- 90,000 a year, to carry the front edge of a cover on a battery module and hold a bundle of signal wires. 20,000 of them go into the base, in another colour, under the front and rear edges of its deck.
- Datum: the cover's underside and the module's middle, x to the right.
- It is spot welded to the inside of the module's upright rim, 158.5 mm in front of the middle and 507 mm long inside. The rim ends 23.5 below the datum; below that there is free space behind.
- Cover screws: M4 from above at x −224, 43, 207 and 243, 149.5 in front of the middle.
- The cell pack is lowered past it at assembly. Its terminals and boards come to 142 in front of the middle; allow 10 more for the parts on the boards, between x −166 and −10.
- A connector hangs from the cover round x 114, with fittings 119 mm long.
- Before the cover goes on, the lower connector is lowered past the ledge at the same x. It is 88 mm long and comes to 156 in front of the middle.
- Wires: a 5 mm bundle 34 below the datum, tied near x −80 and 20.
- Load: 50 N as the connector closes.

The cover needs support along its front, yet the pack has to pass. So this angle, 500 mm long in 1.2 mm DC01, has a shelf only 6 mm wide. It widens to 15 mm in four tabs at the screws, which still clear the pack's terminals by about 2 mm.

If one tab took all 50 N and only its own width resisted, the bend would see 50 × 8.4 / (14 × 1.2² / 6) = 125 MPa.

The sheet alone has under two turns of M4. Drawn collars make it 2.5 mm, three and a half turns. Round the connector the shelf is cut away over 123 mm.

Two more tabs, 14 mm wide, hang down 36 mm with a 4 mm hole each. They reach below the rim, where a cable tie can pass behind them.

At this volume the whole outline, collars and bends come from one stamping die. It is spot welded to the rim bare, and powder coated together with the housing, with the threads plugged.

The model, in OpenSCAD:

```openscad
// Cover ledge. Angle inside the rim, its top on z = 0; the socket passes through its notch, and the signal wires are tied to its two tabs.

$fn = 96;

DEPTH = 350;
WALL_T = 1.2;
RIM_T = 1.5;
COLLAR_H = 1.3;  // tapped collar: with it M4 has three turns or more
NECK_IN = 15;
NECK_Y = DEPTH / 2 - NECK_IN - RIM_T;
COVER_SCREWS = [for (x = [-224, 43, 207, 243]) [x, -149.5]];
LEDGE_W = 15;  // it is LEDGE_W wide only at the screws, so that the pack passes
LEDGE_L = 500;
LEDGE_LIP = 6;
LEDGE_TAB = 14;
LEDGE_TIE_X = [-80, 20];  // tabs for cable ties, which hang free below the rim
LEDGE_TIE_DOWN = 34;
TIE_HOLE = 4;
GUARD_L = 91;
GUARD_FLANGE = 14;
CONN_X = 114;
CUT_R = 3;
eps = 0.01;


// Square of side w below the x axis, its top left corner on the origin and rounded with r.
module corner(w, r) {
    hull() {
        translate([r, -r]) circle(r);
        polygon([[0, -w], [w, -w], [w, 0]]);
    }
}

// Section of an angle of sheet t thick, with legs w wide and an inside radius of one thickness.
module strip(w, t) {
    difference() {
        corner(w, 2 * t);
        translate([t, -t]) corner(w, t);
    }
}

// The sheet with an extruded, tapped collar at each place, the screw's head on top.
module tapped(places, d, t) {
    difference() {
        union() {
            children();
            for (p = places)
                translate([p[0], p[1], -t - COLLAR_H])
                    cylinder(r = (d + t) / 2, h = t + COLLAR_H);
        }
        for (p = places)
            translate([p[0], p[1], -t - COLLAR_H - eps])
                cylinder(r = d / 2, h = t + COLLAR_H + 2 * eps);
    }
}

// What is cut off the top leg, between the screws.
module lip_cut() {
    translate([0, 0, -WALL_T - eps])
        linear_extrude(WALL_T + 2 * eps)
            difference() {
                translate([-LEDGE_L / 2 - eps, LEDGE_LIP - NECK_Y])
                    square([LEDGE_L + 2 * eps, LEDGE_W]);
                for (p = COVER_SCREWS)
                    translate(p) square([LEDGE_TAB, 2 * LEDGE_W], center = true);
            }
}

// Notch for the socket.
module notch() {
    l = GUARD_L + 2 * GUARD_FLANGE + 4;
    translate([CONN_X - l / 2, -NECK_Y - 1.5 * LEDGE_W, -3 * WALL_T])
        cube([l, 3 * LEDGE_W, 3 * WALL_T + eps]);
}

module tie_tab() {
    h = LEDGE_TIE_DOWN - LEDGE_LIP;
    rotate([90, 0, 0])
        linear_extrude(WALL_T)
            difference() {
                translate([0, -LEDGE_TIE_DOWN - TIE_HOLE / 2 + h / 2])
                    offset(r = CUT_R) offset(delta = -CUT_R)
                        square([LEDGE_TAB, h], center = true);
                translate([0, TIE_HOLE - LEDGE_TIE_DOWN]) circle(TIE_HOLE / 2);
            }
}

module ledge() {
    difference() {
        translate([0, -NECK_Y, 0])
            rotate([90, 0, 90])
                linear_extrude(LEDGE_L, center = true)
                    strip(LEDGE_W, WALL_T);
        lip_cut();
        notch();
    }
    for (x = LEDGE_TIE_X)
        translate([x, WALL_T - NECK_Y, 0]) tie_tab();
}

tapped(COVER_SCREWS, 4, WALL_T) ledge();
```
